Needed: a closure for the back of a gimbal arm, over a motor driver and the cables that run down from it. 400 a year, for dry and dusty air.

The arm, measured from the roll axis on its flat rear face:
- A round drum, 38 mm in diameter with a 0.6 mm chamfer, is open at the back. Four M1.6 threads lie on a 15.8 mm radius, 29° above and below the horizontal on both sides.
- Below the drum the arm is 17.2 mm wide, with an open cable channel 11 mm wide, which narrows to 5 mm before the lower screws and stays open down to the root, where the arm meets the yaw housing.
- The rear face would meet a sloping face 33.9 mm below the axis. The slope turns 60° forward, and the corner is rounded at 11 mm radius.
- The slope is 35.2 mm long from that sharp corner to the arm's root. Two M1.6 threads lie 19.4 mm down it, 11 mm apart.
- Up to 2 mm may stand proud of the arm.
- It must come off for service with a screwdriver.

Drum, channel and slope form one continuous opening, so one piece avoids a seam where dust could enter. It is a 35.5 mm disc that runs into a 16.4 mm wide strip, which stays 0.4 mm inside the arm's edges and ends 0.3 mm before the root. An end 1.2 mm before it would leave a hole of 5 x 1.2 mm into the channel, where dust gets in; the slit that stays keeps the strip off the yaw housing. Fine dust would still pass that slit, so a pad of soft self-adhesive foam, 5 mm wide, 3 mm long and 1 mm thick, goes under the strip's end, where it fills the channel's mouth. It stands 0.5 mm past the end, so that the housing squeezes it. It comes off with the cover. The CAD model below shows the cover without its pad.

I cut it by laser from 1 mm 5052-H32 and roll the strip through 60° over the knee. The inside radius of 11 mm matches the arm and is eleven times the thickness, so this sheet takes it easily. Milling the same shape would turn most of a block into chips.

Six countersunk M1.6 screws keep the back smooth. Their 3.1 mm seats go 0.65 mm deep, so 1 mm is about the thinnest sheet that still leaves a land below them. The holes are drilled and countersunk in a jig after bending, so the bend's tolerance does not move the lower pair. The strip is cut 0.5 mm too long and its end milled to length in the same jig, as that tolerance could use up the 0.3 mm slit. The four on the disc leave only 0.4 mm of metal to its rim, which is tight but carries no load.

CAD program (FreeCAD, mm):

```python
"""Arm cover. The origin is on the roll axis, 22.5 mm in front of the arm's flat rear face; y points up and z backward."""

import math
import FreeCAD as App
import Part
from FreeCAD import Vector

M16_CLEAR = 1.8
SINK_D = 3.1  # seats a DIN 965 M1.6 head
AXIS_Z = 83
POD_Y = 14.5  # centre of the camera pod, ahead of the yaw axis
ROLL_BACK = 43.5  # from the pod's centre back to z = 0
COVER_T, COVER_D = 1, 35.5
ROOT_Y = 21
ARM_BACK = 22.5
ARM_SLOPE = 30
KNEE_R = 11
ARM_ROOT_Z = 31.5
ARM_SCREW_X, ARM_SCREW_UP = 11, 15.8
ROLL_SCREW_R, ROLL_SCREW_ANGLE = 15.8, 29
ROLL_SCREW_ANGLES = [ROLL_SCREW_ANGLE, 180 - ROLL_SCREW_ANGLE, 180 + ROLL_SCREW_ANGLE, -ROLL_SCREW_ANGLE]
STRIP_W, STRIP_END = 16.4, 0.3  # the slit at the root clears the yaw housing; a foam pad under the end seals it
ROOT = (ARM_ROOT_Z - AXIS_Z, ROOT_Y + POD_Y - ROLL_BACK)
RISE = math.tan(math.radians(ARM_SLOPE))
KNEE_Y = ROOT[0] + (ARM_BACK - ROOT[1]) * RISE
SLOPE = App.Placement(Vector(0, *ROOT), App.Rotation(Vector(1, 0, 0), 90 - ARM_SLOPE))


def polar(radius, angles):
    return [(radius * math.cos(math.radians(a)), radius * math.sin(math.radians(a))) for a in angles]


def pair(width, y=0):
    return [(-width / 2, y), (width / 2, y)]


def at(points, z):
    return [App.Placement(Vector(x, y, z), App.Rotation()) for x, y in points]


def placed(shape, places):
    return [shape.transformed(place.toMatrix()) for place in places]


def drilled(shape, places, d, depth):
    drill = Part.makeCylinder(d / 2, depth, Vector(0, 0, -depth))
    return shape.cut(placed(drill, places))


def countersunk(shape, places, depth):
    shape = drilled(shape, places, M16_CLEAR, depth)
    sink = (SINK_D - M16_CLEAR) / 2
    cone = Part.makeCone(M16_CLEAR / 2, SINK_D / 2, sink, Vector(0, 0, -sink))
    return shape.cut(placed(cone, places))


def knee(radius):
    """Start, middle and end of the bend, from the flat to the slope."""
    y = KNEE_Y + KNEE_R * math.tan(math.radians((90 - ARM_SLOPE) / 2))
    z = ARM_BACK - KNEE_R
    return [Vector(-STRIP_W / 2, y + dy, z + dz)
            for dy, dz in polar(radius, [90, 135 - ARM_SLOPE / 2, 180 - ARM_SLOPE])]


ARM_COVER_HOLES = (at(polar(ROLL_SCREW_R, ROLL_SCREW_ANGLES), ARM_BACK + COVER_T)
                   + [SLOPE * place for place in at(pair(ARM_SCREW_X, ARM_SCREW_UP), COVER_T)])

inner_end, outer_end = [SLOPE.multVec(Vector(-STRIP_W / 2, STRIP_END, t)) for t in (0, COVER_T)]
inner_knee, outer_knee = knee(KNEE_R), knee(KNEE_R + COVER_T)
inner_start, outer_start = [Vector(-STRIP_W / 2, 0, ARM_BACK + t) for t in (0, COVER_T)]

side = Part.Wire([
    Part.LineSegment(inner_start, outer_start).toShape(),
    Part.LineSegment(outer_start, outer_knee[0]).toShape(),
    Part.Arc(*outer_knee).toShape(),
    Part.LineSegment(outer_knee[2], outer_end).toShape(),
    Part.LineSegment(outer_end, inner_end).toShape(),
    Part.LineSegment(inner_end, inner_knee[2]).toShape(),
    Part.Arc(*reversed(inner_knee)).toShape(),
    Part.LineSegment(inner_knee[0], inner_start).toShape(),
])
strip = Part.Face(side).extrude(Vector(STRIP_W, 0, 0))
disc = Part.makeCylinder(COVER_D / 2, COVER_T, Vector(0, 0, ARM_BACK))
cover = strip.fuse(disc).removeSplitter()
cover = countersunk(cover, ARM_COVER_HOLES, COVER_T)

result = cover
Part.show(result)
```
